We need 300 right-hand side walls a year for a 10 kg rack unit. It joins the other case sheets, bears half the weight (49 N) on the rack's rail and lets cooling air out. Datum, mm: x centreline, y front panel's face, z underside.

- Front panel: back at y 3; M4 screws at x 210, z 34.25/98.25.
- Rear panel: inner face y 408; M3 screws from behind at x 209, z 33/113.
- Cover: underside z 130; M3 screws from above at x 209, y 36/144/252/360.
- Base and bulkhead: flange faces x 218; M3 nuts at y 137/237/337, z 14, and y 114, z 33/113.

The rack's opening ends at x 225. An earthed baffle stands 20 mm inside the wall, over y 147 to 387 and z 12 to 130. An estimated 40 m³/h leaves here, from a 150 Pa fan. Parts inside carry 2.5 kV, so no finger may enter.

Front panel, rear panel, cover and rail meet this wall at its edges, so it is a tray of 405 × 130 mm with four 20 mm flanges. The lower flange has no holes and rests on the rail. It is 2 mm aluminium 5052-H32, punched on a turret and folded without special tools.

Air leaves through 203 staggered holes of 4 mm, too small for a finger. They open 203 × 12.6 = 2,550 mm², so 40 m³/h passes at 4.4 m/s. That is a velocity head of 12 Pa, small beside the fan's 150 Pa. The baffle covers the whole field, y 262 to 378 and z 36 to 100. Webs of 2.1 mm exceed the sheet thickness, as punching asks.

The five screws through the face are countersunk 1.45 mm deep and sit flush, since the rack's posts pass only 5 mm away. Cover and rear screws enter clinch nuts in the flanges. Cut edges and vents are broken by 0.2 mm.

The model, in CadQuery:

```python
"""Right wall. Origin in the middle of its outer face; x points to the front panel, y up, z into the case."""

import math
import cadquery as cq

M3_CLEAR = 3.4
M4_CLEAR = 4.5
CLINCH_HOLE = 4.2
SINK_D = 6.3
PANEL_H = 132.5
PANEL_T = 3
HANDLE_X = 210
HANDLE_PITCH = 64
CASE_W, CASE_BACK, CASE_H = 440, 410, 130
T, BEND, FLANGE, SEAM = 2, 2, 20, 11  # sheet, inside radius, flange, screw line from the outer face
FOLD = T + BEND  # the corners between flanges stay open by this much
EDGE_BREAK = 0.2  # brushed onto the cut edges that a hand meets
BASE_Z = 3
REAR_Y = CASE_BACK - T
MID_Y = (PANEL_T + REAR_Y) / 2
VENT_D, VENT_PITCH, VENT_Z = 4, 8.6, 68
VENTS = (320, 14, 8)  # y, columns, rows
BULKHEAD_Y = 125

# Screw places in the case: y along it, z up
COVER_WALL = [36 + 108 * k for k in range(4)]
WALL_BASE = [(137 + 100 * k, BASE_Z + SEAM) for k in range(3)]
WALL_BULKHEAD = [(BULKHEAD_Y - SEAM, z) for z in (33, 113)]
REAR_WALL = (33, 113)
HANDLE_SCREWS = [(PANEL_H + k * HANDLE_PITCH) / 2 for k in (-1, 1)]
WALL_SCREWS = WALL_BASE + WALL_BULKHEAD


def pan(w, h):
    """A sheet of w x h outside with flanges bent up to +z on all four sides."""
    sheet = cq.Workplane("XY").box(w - 2 * FOLD, h - 2 * FOLD, T, centered=(True, True, False))
    c = math.sqrt(0.5)
    for turn in (0, 90, 180, 270):
        edge, length = (h / 2, w) if turn % 180 else (w / 2, h)
        x = edge - FOLD
        flange = (
            cq.Workplane("XZ", origin=(0, length / 2 - FOLD, 0))
            .moveTo(x, 0)
            .threePointArc((x + FOLD * c, FOLD - FOLD * c), (edge, FOLD))
            .lineTo(edge, FLANGE)
            .lineTo(edge - T, FLANGE)
            .lineTo(edge - T, FOLD)
            .threePointArc((x + BEND * c, FOLD - BEND * c), (x, T))
            .close()
            .extrude(length - 2 * FOLD)
            .rotate((0, 0, 0), (0, 0, 1), turn)
        )
        sheet = sheet.union(flange)
    return sheet


def cut_edge(edge):
    """Where the cut faces of a sheet, one thickness wide, meet its two skins."""
    return edge.geomType() == "CIRCLE" or (edge.Center().z > FOLD + 1 and edge.Length() > T + 1)


length = REAR_Y - PANEL_T
y, nx, ny = VENTS
wall = pan(length, CASE_H).edges().filter(cut_edge).chamfer(EDGE_BREAK)

# Vents and countersunk screws, from the outer face
outside = cq.Plane(origin=(0, 0, 0), xDir=(1, 0, 0), normal=(0, 0, -1))
wall = (
    wall.copyWorkplane(cq.Workplane(outside))
    .center(MID_Y - y, CASE_H / 2 - VENT_Z)
    .rarray(VENT_PITCH, VENT_PITCH, nx, ny)
    .cskHole(VENT_D, VENT_D + 2 * EDGE_BREAK, 90)
    .rarray(VENT_PITCH, VENT_PITCH, nx - 1, ny - 1)
    .cskHole(VENT_D, VENT_D + 2 * EDGE_BREAK, 90)
)
wall = (
    wall.copyWorkplane(cq.Workplane(outside))
    .pushPoints([(MID_Y - sy, CASE_H / 2 - sz) for sy, sz in WALL_SCREWS])
    .cskHole(M3_CLEAR, SINK_D, 90)
)

# Clinch nuts for the cover
wall = (
    wall.copyWorkplane(cq.Workplane("XZ", origin=(0, CASE_H / 2 - T, 0)))
    .pushPoints([(MID_Y - sy, SEAM) for sy in COVER_WALL])
    .hole(CLINCH_HOLE, 15)
)

# Clinch nuts for the rear panel
wall = (
    wall.copyWorkplane(cq.Workplane("YZ", origin=(T - length / 2, 0, 0)))
    .pushPoints([(sz - CASE_H / 2, SEAM) for sz in REAR_WALL])
    .hole(CLINCH_HOLE, 15)
)

# Handle screws
wall = (
    wall.copyWorkplane(cq.Workplane("ZY", origin=(length / 2 - T, 0, 0)))
    .pushPoints([(CASE_W / 2 - HANDLE_X, sz - CASE_H / 2) for sz in HANDLE_SCREWS])
    .hole(M4_CLEAR, 15)
)

result = wall
```
